- Outer housing of a mains-powered laboratory pump; closes top, sides and the edges of the underside.
- Positions: x from centreline, y back from the front panel's face, z from the bench.
- Encloses a chassis 128 wide, from y 0 to 188 and z 9 to 150; both its panels stay visible.
- M4 threads in the chassis floor at x ±54, y 34 and 154, reached from below.
- Four feet, 16 across and 8 high, at x ±54, y 14 and 174.
- Two screw heads on the front panel at x ±32, z 144, 5.7 across and 1.65 high, should be hidden.
- Air slots in the floor from x -43 to 13 stay open.
- Finished instrument: at most 150 wide and 170 high.
- Wiped with mild detergent; must be earthed through its screws. 2,000 a year.

Detergent and the need for an earth contact both favour bare metal, so this is 1 mm stainless 304, unpainted. It is laser-cut and folded into a sleeve 132 wide, 144 high and 194 deep that slides on from the front.

A lip 12.5 mm high hangs over the front panel's top edge and hides the two screws. Its inner face stands 2 mm ahead of the panel, so the 1.65 mm heads clear it by 0.35. The sleeve overhangs both panels by 3 mm.

Below, 22 mm returns carry the screws and feet and end at x ±44, just outside the air slots. The returns and lip are folded first. The sides are deeper than the top is wide and would hit the punch in a single bend, so each top corner is bent in two strokes, to a radius of 3.1 mm. The front corners are notched where folds meet.

The model, in CadQuery:

```python
"""Cover. A sleeve that slides on from the front until its lip covers the panel's top."""

import cadquery as cq

WIDTH, HEIGHT, FOOT_H = 132, 152, 8
COVER_T, OVERHANG, LIP_H = 1, 3, 12.5
TOP_R = 3.1  # the cover's top corners are bumped in two strokes
RETURN_W, RETURN_Y, M4_CLEAR = 22, 4, 4.8  # the cover's flanges under the floor
DEPTH = 188
COVER_SCREWS = [(x, y) for x in (-54, 54) for y in (34, DEPTH - 34)]

bend = 2 * COVER_T
length = DEPTH + 2 * OVERHANG

sleeve = (
    cq.Workplane("XY", origin=(0, -OVERHANG, FOOT_H))
    .box(WIDTH, length, HEIGHT - FOOT_H, centered=(True, False, False))
    .edges("|Y and <Z")
    .fillet(bend)
    .edges("|Y and >Z")
    .fillet(TOP_R)
    .faces("<Y or >Y")
    .shell(-COVER_T)
)

floor_gap = cq.Workplane("XY", origin=(0, -OVERHANG, FOOT_H)).box(
    WIDTH - 2 * RETURN_W, length, 2 * bend, centered=(True, False, True)
)
flange_relief = cq.Workplane("XY", origin=(0, -OVERHANG, FOOT_H)).box(
    WIDTH, 2 * (OVERHANG + RETURN_Y), bend, centered=(True, True, False)
)
top_relief = cq.Workplane("XY", origin=(0, -OVERHANG, HEIGHT - TOP_R)).box(
    WIDTH, 2 * bend, TOP_R, centered=(True, True, False)
)

lip = (
    cq.Workplane("YZ")
    .moveTo(-OVERHANG, HEIGHT - LIP_H)
    .lineTo(-OVERHANG, HEIGHT - bend)
    .radiusArc((bend - OVERHANG, HEIGHT), bend)
    .lineTo(bend - OVERHANG, HEIGHT - COVER_T)
    .radiusArc((COVER_T - OVERHANG, HEIGHT - bend), -COVER_T)
    .lineTo(COVER_T - OVERHANG, HEIGHT - LIP_H)
    .close()
    .extrude(WIDTH / 2 - TOP_R, both=True)
)

screw_holes = (
    cq.Workplane("XY", origin=(0, 0, FOOT_H))
    .pushPoints(COVER_SCREWS)
    .circle(M4_CLEAR / 2)
    .extrude(COVER_T)
)

result = (
    sleeve.cut(floor_gap)
    .cut(flange_relief)
    .cut(top_relief)
    .union(lip)
    .cut(screw_holes)
)
```
